Main carrier of a server's backup battery; 300,000 a year. Datum: lower front corner, latch end; x along, y rearward, z up, mm.

- Holder: 140.6 x 21.4. Floor slot at far end, 15.2 wide, 2 high, 2.5 deep, centred y 10.4. Latch nose 7.5 wide reaches 1.8 in at y 10, z 21.9. Fixed block: x over 115, y under 4.5, z over 23.
- Cells: two, up to 18.6 x 65.2, 2.8 apart, axis y 10.4, z 9.8.
- Board: x 3.8 to 137.7, z 21.7 to 22.7; enters from behind with cells and wires.
- Wires: rise at x 118.5 to 132.7, y 18.6 to 20.8.
- Rear cover barbs, backs at y 9.5: roof x 11.5, 58.5, 115.3; ends z 8.5. Its floor rail is 1.2 thick, with a notch at x 70, 4.2 wide at its front edge, y 18.
- Exit cover pegs: 2 diameter, x 122.8 and 126.4, y 14.5.
- Top label: 0.15 thick.

Thumb: 50 N down at x 35 or 105. Air 35 °C; UL 94 V0.

Slot, latch and thumb all act on this piece, so I make it one injection moulding in PC-ABS V0, 140 x 20.8 x 29 mm. The back is open for the cells, board and wires to slide in together.

The toe is 14.8 x 1.5 mm and projects 2.2. The latch seat is 8 mm wide, with its floor at z 21.7. From x 103.7 the front steps back 5 mm to clear the block as the pack tilts in on its toe.

With 18.6 mm cells, the front wall can be only 1 mm thick. Four cradles follow the cells, and flanges 134 mm apart stop their ends. Guides leave the board 0.2 mm below and 0.3 above.

Two front windows admit air. The post between them has gussets to the roof, and a saddle over the right cell props the roof near the cable end. The long left span remains flexible and needs a load test. A barbed finger at mid-length hooks the cover's rail. The inside has 0.5° draft.

The model, in CadQuery:

```python
"""Frame."""

from math import radians, tan
import cadquery as cq

LENGTH, DEPTH, HEIGHT = 140, 20.8, 29
MID_X, MID_Y = LENGTH / 2, DEPTH / 2
WALL, END_WALL, RIB, ROOT_R, DRAFT = 1, 1.5, 1.2, 0.4, 0.5
PLAY, CATCH_PLAY, FIT, RAMP = 0.1, 0.2, 0.3, 0.5  # beside snap arms, behind barbs, above the board; lead-ins
RAIL_Z, LEDGE_Z, ROOF_Z = 9.2, 20.5, 27.2
WINDOW_X, FLANGE = 7, 3  # the flanges stop the cells' ends, with room for two of 65.2
POST_LOW, POST_HIGH, POST_Z, POST_R = 4.2, 6.6, 17, 0.8
STEP_X, STEP_Y = 103.7, 5
SHIELD_X, SHIELD_Z = 114.3, 18.7
SEAT_X, SEAT_Y = 2, 14  # seat of the chassis latch
TOE_OUT, TOE_W, TOE_T = 2.2, 14.8, 1.5  # maker's own chassis slot
NOTCH_X, NOTCH_Y, NOTCH_W, NOTCH_SLANT, NOTCH_H = (1.8, 36.5, 70, 103.5, 138.2), 18, 4.2, 1.3, 4
FLOOR_W, BRIDGE_W, BRIDGE_T = 6.9, 2.2, 1.8  # floor rails, open between them, and the bridge that hooks them together
LEDGE_W, LEDGE_Y, LEDGE_TOP = 1.8, 14.5, 21.5  # board guides
SADDLE_L, SADDLE_Y, SADDLE_Z, GUSSET_Y, GUSSET_Z = 10, (6.2, 7.1), (18, 19), 9, 24.2  # they carry a thumb's load on the roof
CRADLE_X, CRADLE_Z, SEAT_D = (22, 60, 80, 118), 6.5, 18.6  # seats for the largest IEC 61960 18650 cell
OUTLET_W, OUTLET_Y = 15, 16.8  # the harness's way through the roof
COVER_TOP = 27.9
SHELF_T = 1.5
VENT_X = (11.5, 58.5)
HOOK_W = 6
HOOK_Z = 8.5
CATCH_Y = 9.5
ROOF_HOOKS = (*[(x, HOOK_W) for x in VENT_X], (115.3, 4))  # x and width; label and exit cover hide their catches
BRIDGE_BARB = 0.7
BARB_L = 2
BARB_LAND = 0.4
CATCH_L, GROOVE_X = 2.6, (0.6, 3.2)
LID_X = 124.6
PEG_Y = 14.5
PEG_D = 2
PEG_PITCH = 3.6
CELL_Z = 9.8
BOARD_X = (3.8, 137.7)
BOARD_Z = 21.7
BOARD_T = 1
BOARD_TOP = BOARD_Z + BOARD_T
LABEL_X, LABEL_Y, LABEL_T, LABEL_RIM, LABEL_PLAY, LABEL_CORNER = (2.8, 98.5), (0.8, 20), 0.15, 0.8, 0.2, 1.5
WIRE_X = 125.6


def block(x0, x1, y0, y1, z0, z1, taper=0):
    """A block drawn from y0 to y1, which narrows on its way by the taper."""
    width, height = x1 - x0, z1 - z0
    start = cq.Workplane("XZ", origin=((x0 + x1) / 2, y0, (z0 + z1) / 2)).rect(width, height)
    if not taper:
        return start.extrude(y0 - y1)
    loss = 2 * (y1 - y0) * tan(radians(taper))
    return start.workplane(offset=y0 - y1).rect(width - loss, height - loss).loft()


def room():
    """The inside of the frame, open to the rear and below."""
    part = block(END_WALL, LENGTH - END_WALL, WALL, DEPTH, -WALL, ROOF_Z, -DRAFT)
    return part.edges().filter(lambda edge: WALL + PLAY < edge.Center().y < DEPTH - PLAY).fillet(ROOT_R)


def guide(x0, x1, y0, y1, z0, z1, face):
    """A rib with a lead-in at its rear end, on its lower (0) or upper (1) face."""
    rib = block(x0, x1, y0, y1, z0, z1, DRAFT)
    return rib.faces(">Y").edges(">Z" if face else "<Z").chamfer(RAMP)


def floor_rail(x0, x1, wall, tip):
    """A strip of floor from the inner face of a long wall, with a rounded root."""
    way = 1 if tip > wall else -1
    return (
        cq.Workplane("YZ", origin=(x0, 0, 0))
        .polyline([(wall - way * WALL, 0), (tip, 0), (tip, RIB - FLOOR_W * tan(radians(DRAFT))), (wall, RIB), (wall, 2 * RIB),
                   (wall - way * WALL, 2 * RIB)])
        .close()
        .extrude(x1 - x0)
        .edges(cq.selectors.NearestToPointSelector(((x0 + x1) / 2, wall, RIB)))
        .fillet(ROOT_R)
    )


def notch_plan(z, grow=0):
    """The outlines of the notches at height z."""
    half, deep = NOTCH_W / 2, DEPTH - NOTCH_Y
    plan = cq.Workplane("XY", origin=(0, 0, z))
    for x in NOTCH_X:
        plan = plan.polyline([(x - half, NOTCH_Y), (x + half, NOTCH_Y), (x + half + NOTCH_SLANT, NOTCH_Y + deep),
                              (x - half - NOTCH_SLANT, NOTCH_Y + deep)]).close()
    return plan.offset2D(grow, "intersection") if grow else plan


def notches():
    """Notches in the roof's rear edge and the end walls' lower rear corners; the three lower ones between meet no plastic here."""
    return notch_plan(0).extrude(NOTCH_H).union(notch_plan(HEIGHT - NOTCH_H).extrude(NOTCH_H))


def rebate():
    """The step in the roof's rear edge that takes the cover's posts."""
    return block(0, LENGTH, DEPTH - WALL, DEPTH, ROOF_Z, COVER_TOP + PLAY)


def cell_seat():
    return cq.Workplane("YZ").center(MID_Y, CELL_Z).circle(SEAT_D / 2).extrude(LENGTH)


def label_recess(grow=0):
    return (
        cq.Workplane("XY", origin=(LABEL_X[0] - grow, LABEL_Y[0] - grow, HEIGHT))
        .rect(LABEL_X[1] - LABEL_X[0] + 2 * grow, LABEL_Y[1] - LABEL_Y[0] + 2 * grow, centered=False)
        .extrude(-LABEL_T)
        .edges("|Z and >X and <Y")
        .chamfer(LABEL_CORNER)
        .cut(notch_plan(HEIGHT, LABEL_RIM - grow).extrude(-LABEL_T))
    )


def catch_grooves():
    """The grooves in the end walls, shaped like the cover's barbs; they run in from below."""
    (floor, mouth), catch = GROOVE_X, CATCH_Y + CATCH_PLAY + PLAY
    return (
        cq.Workplane("XY")
        .polyline([(mouth, catch), (floor, catch), (floor, catch - WALL), (END_WALL, catch - CATCH_L), (mouth, catch - CATCH_L)])
        .close()
        .extrude(HOOK_Z + HOOK_W / 2 + 2 * PLAY, taper=DRAFT)
        .mirror("YZ", (MID_X, 0, 0), union=True)
    )


def bridge():
    """A snap arm between the cells, which rides over the cover's floor rail and drops behind it."""
    catch, low = NOTCH_Y + CATCH_PLAY, RIB + PLAY
    tip, barb, top = catch + BARB_L, low - BRIDGE_BARB, low + BRIDGE_T
    return (
        cq.Workplane("YZ", origin=(MID_X, 0, 0))
        .polyline([(WALL, 0), (FLOOR_W, 0), (FLOOR_W, low), (catch, low), (catch, barb), (catch + BARB_LAND, barb), (tip, low),
                   (tip, top), (WALL, top)])
        .close()
        .extrude(BRIDGE_W, both=True)
        .intersect(block(MID_X - BRIDGE_W / 2, MID_X + BRIDGE_W / 2, WALL, tip, -WALL, top, DRAFT))
    )


def saddle():
    """The shield's foot follows the right cell, under the minus tab: it holds the cell down and props the roof."""
    (heel, toe), (low, high) = SADDLE_Y, SADDLE_Z
    return (
        cq.Workplane("YZ", origin=(SHIELD_X, 0, 0))
        .polyline([(STEP_Y, SHIELD_Z), (heel, low), (toe, low), (toe, high - CATCH_PLAY), (STEP_Y + WALL, high), (STEP_Y, high)])
        .close()
        .extrude(SADDLE_L)
        .cut(cell_seat())
    )


def gusset(x):
    """It joins the roof to the post, above the board's parts."""
    return (
        cq.Workplane("YZ", origin=(x, 0, 0))
        .polyline([(WALL, GUSSET_Z), (GUSSET_Y, ROOF_Z), (GUSSET_Y, HEIGHT - WALL), (WALL, HEIGHT - WALL)])
        .close()
        .extrude(WALL, both=True)
        .intersect(block(x - WALL / 2, x + WALL / 2, WALL, GUSSET_Y, BOARD_TOP, HEIGHT, DRAFT))
    )


back = STEP_Y + WALL
frame = cq.Workplane("XY").box(LENGTH, DEPTH, HEIGHT, centered=False).cut(room())

# cradles, floor rail and centre rib
for x in CRADLE_X:
    frame = frame.union(block(x - WALL / 2, x + WALL / 2, WALL, FLOOR_W, WALL / 2, CRADLE_Z, DRAFT))
frame = (
    frame.union(floor_rail(WALL, LENGTH - WALL, WALL, FLOOR_W))
    .cut(cell_seat().intersect(block(FLANGE, LENGTH - FLANGE, WALL, DEPTH, 0, RAIL_Z)))
    .union(guide(MID_X - RIB / 2, MID_X + RIB / 2, WALL, STEP_Y, WALL / 2, LEDGE_TOP, 1))
)

# flanges, the wall behind the latch seat, the shield in front of the wires
frame = (
    frame.union(block(0, FLANGE, WALL, back, RAIL_Z - RIB, HEIGHT - WALL, DRAFT))
    .union(block(LENGTH - FLANGE, LENGTH, WALL, back, RAIL_Z - RIB, HEIGHT - WALL, DRAFT))
    .union(block(WALL, SEAT_X + RIB, WALL, LEDGE_Y, LEDGE_Z, HEIGHT - WALL, DRAFT))
    .union(block(SHIELD_X, LENGTH, STEP_Y, back, SHIELD_Z, HEIGHT))
    .union(saddle())
)
for side in (-1, 1):
    frame = frame.union(gusset(MID_X + side * (POST_HIGH - WALL) / 2))

# guides below and above the board
for x0, x1, y in ((WALL, BOARD_X[0] + LEDGE_W, WALL), (BOARD_X[1] - LEDGE_W, LENGTH - WALL, STEP_Y)):
    frame = frame.union(guide(x0, x1, y, LEDGE_Y, LEDGE_Z, LEDGE_TOP, 1))
    frame = frame.union(guide(x0, x1, y, LEDGE_Y, BOARD_TOP + FIT, BOARD_TOP + FIT + RIB, 0))

# shelves that carry the cover by its end arms; it seats on their ends and in the roof's rebate
shelf = HOOK_Z - HOOK_W / 2 + PLAY
for x0, x1 in ((WALL, FLANGE), (LENGTH - FLANGE, LENGTH - WALL)):
    frame = frame.union(guide(x0, x1, WALL, DEPTH - WALL, shelf - SHELF_T, shelf, 1))
frame = frame.cut(rebate())

# the two windows
low, high, knee = POST_LOW / 2, POST_HIGH / 2, POST_Z + (POST_HIGH - POST_LOW) / 2
windows = (
    [(FLANGE, RAIL_Z), (MID_X - low, RAIL_Z), (MID_X - low, POST_Z), (MID_X - high, knee), (MID_X - high, ROOF_Z),
     (WINDOW_X, ROOF_Z), (WINDOW_X, LEDGE_Z), (FLANGE, LEDGE_Z)],
    [(STEP_X, RAIL_Z), (STEP_X, ROOF_Z), (MID_X + high, ROOF_Z), (MID_X + high, knee), (MID_X + low, POST_Z),
     (MID_X + low, RAIL_Z)],
)
for outline in windows:
    frame = frame.cut(
        cq.Workplane("XZ")
        .polyline(outline)
        .close()
        .extrude(-WALL)
        .edges("|Y")
        .filter(lambda edge: abs(edge.Center().x - MID_X) < POST_HIGH)
        .fillet(POST_R)
    )

# steps at both ends, the gap and the seat for the latch, the toe
frame = (
    frame.cut(block(STEP_X, LENGTH, 0, STEP_Y, RAIL_Z, HEIGHT))
    .cut(block(0, FLANGE, 0, STEP_Y, RAIL_Z, LEDGE_Z))
    .cut(block(0, SEAT_X, WALL, STEP_Y, LEDGE_Z, HEIGHT))
    .cut(block(0, SEAT_X, back, SEAT_Y, BOARD_Z, HEIGHT))
    .union(block(LENGTH, LENGTH + TOE_OUT, MID_Y - TOE_W / 2, MID_Y + TOE_W / 2, 0, TOE_T))
    .cut(notches())
    .union(bridge())
)

# roof: harness outlet, peg holes, catches, label recess
frame = frame.cut(block(WIRE_X - OUTLET_W / 2, WIRE_X + OUTLET_W / 2, OUTLET_Y, DEPTH, ROOF_Z, HEIGHT))
frame = frame.cut(
    cq.Workplane("XY", origin=(0, 0, ROOF_Z))
    .pushPoints([(LID_X - PEG_PITCH / 2, PEG_Y), (LID_X + PEG_PITCH / 2, PEG_Y)])
    .circle(PEG_D / 2 + PLAY)
    .extrude(HEIGHT - ROOF_Z)
)
for x, width in ROOF_HOOKS:
    catch = CATCH_Y + CATCH_PLAY
    frame = frame.cut(block(x - width / 2 - FIT, x + width / 2 + FIT, catch - CATCH_L, catch, ROOF_Z, HEIGHT))
frame = frame.cut(label_recess(LABEL_PLAY)).cut(catch_grooves())

result = frame
```
